- Pulls a centrifuge rotor down on its spindle when a small knob on top is turned by hand: 660 N pull, 0.84 N m.
- Heights from the spindle's flat top, which is tapped 1/4-20 UNC left hand; enter it by 7 mm.
- Passes a 7 mm sealing bore from 2.5 to 11 mm (O-ring 4.5 x 1.5 mm), then an 8.5 mm pocket that ends at 38 mm, then a 6.5 mm guide bore.
- Undone, it must rise 15 mm and be stopped by the pocket's end. A crescent retaining ring, 7.8 mm outside and 0.64 mm thick, is available for a 1/4 inch shaft.
- The small knob has a 6.4 mm bore from 102 to 115.5 mm, with a 2.5 mm cross hole at 105.5 mm.
- Condensation, ethanol, steam at 121 °C.
- 600 a year.

A 6.5 mm guide bore and a 1/4 inch thread both suit ground 1/4 inch bar, so I leave the 6.35 mm surface as bought and work only the ends, in a collet. Stainless 303 cuts cleanly and resists the damp.

The stem is 122.5 mm long and ends flush with the knob's top. The tip has 5.5 mm of thread, the first 0.9 mm of it chamfered, then a 4.6 mm neck that lies across the spindle's mouth, so the thread runs out cleanly.

The O-ring groove is 4.5 mm across, for 17% squeeze in the 7 mm bore. It leaves 15.9 mm² of steel, so the pull makes 42 MPa there.

The retaining ring's 5.6 mm groove is placed so that the ring's top sits 15 mm below the pocket's end. A 2.5 mm cross hole lines up with the knob's and is drilled in a jig.

CAD program (build123d, mm):

```python
"""Stem, upright, its tip at z = 0 and the spindle's flat top at z = 7.

RIM_Z, KNOB_Z, TOP_KNOB_Z and STEM_Z are heights in the rotor, where the spindle's top is at 95.
"""

from build123d import *

RIM_Z = 172.5
STEM_RING = (4.5, 1.5, 2, 4.5)


def groove(r, z, ring):
    """The four corners of a ring's groove at height z in a round face of radius r, upward."""
    bore, _, width = ring[:3]
    return [(r, z - width / 2), (bore / 2, z - width / 2), (bore / 2, z + width / 2), (r, z + width / 2)]


DISH_Z = 9
THRUST_T = 1
KNOB_Z = RIM_Z + DISH_Z + THRUST_T
KNOB_TOP = 14
SHANK_END = -58.5
LID_THREAD_LENGTH = 10
RELIEF = 3
KNOB_END = SHANK_END - RELIEF - LID_THREAD_LENGTH
POCKET_DEPTH = 22
WASHER_T = 1.6
WASHER_SUNK = 1.1
TOP_KNOB_Z = KNOB_Z + KNOB_TOP - WASHER_SUNK + WASHER_T
TOP_KNOB_TOP = 13.5
CROSS_PIN_D = 2.5
CROSS_PIN_Z = 3.5
STEM_D = 6.35
STEM_THREAD = 5.5
STEM_NECK = 2.6
STEM_NECK_R = 2.3
STEM_Z, STEM_RING_Z = 88, 12.3
STEM_LENGTH = TOP_KNOB_Z + TOP_KNOB_TOP - STEM_Z
STEM_LIFT = 15  # until its retaining ring meets the end of the 8.5 mm pocket
STEM_CLIP = (5.6, 0.64, 0.74)
STEM_CLIP_Z = KNOB_Z + KNOB_END + POCKET_DEPTH - STEM_LIFT - STEM_Z - STEM_CLIP[1] / 2
STEM_TIP = [(STEM_NECK_R, 0), (STEM_D / 2, 0.9), (STEM_D / 2, STEM_THREAD), (STEM_NECK_R, STEM_THREAD),
            (STEM_NECK_R, STEM_THREAD + STEM_NECK), (STEM_D / 2, STEM_THREAD + STEM_NECK + 0.9), *groove(STEM_D / 2, STEM_RING_Z, STEM_RING)]
STEM_TOP = [(STEM_D / 2, STEM_LENGTH - 0.3), (STEM_D / 2 - 0.3, STEM_LENGTH)]


def section(points):
    with BuildSketch() as sketch:
        Polygon(*[p[:2] for p in points], align=None)
        for r, z, *radius in points:
            if radius:
                fillet(sketch.vertices().sort_by_distance((r, z, 0))[0], radius[0])
    return sketch.sketch


def turned(points):
    outline = section(points)
    with BuildPart() as part:
        with BuildSketch(Plane.XZ):
            add(outline)
        revolve(axis=Axis.Z)
    return part.part


blank = turned([(0, 0), *STEM_TIP, *groove(STEM_D / 2, STEM_CLIP_Z, STEM_CLIP), *STEM_TOP, (0, STEM_LENGTH)])
with BuildPart() as stem:
    add(blank)
    with Locations(Pos(0, 0, TOP_KNOB_Z + CROSS_PIN_Z - STEM_Z) * Rot(0, 90, 0)):
        Hole(CROSS_PIN_D / 2)

result = stem.part
```
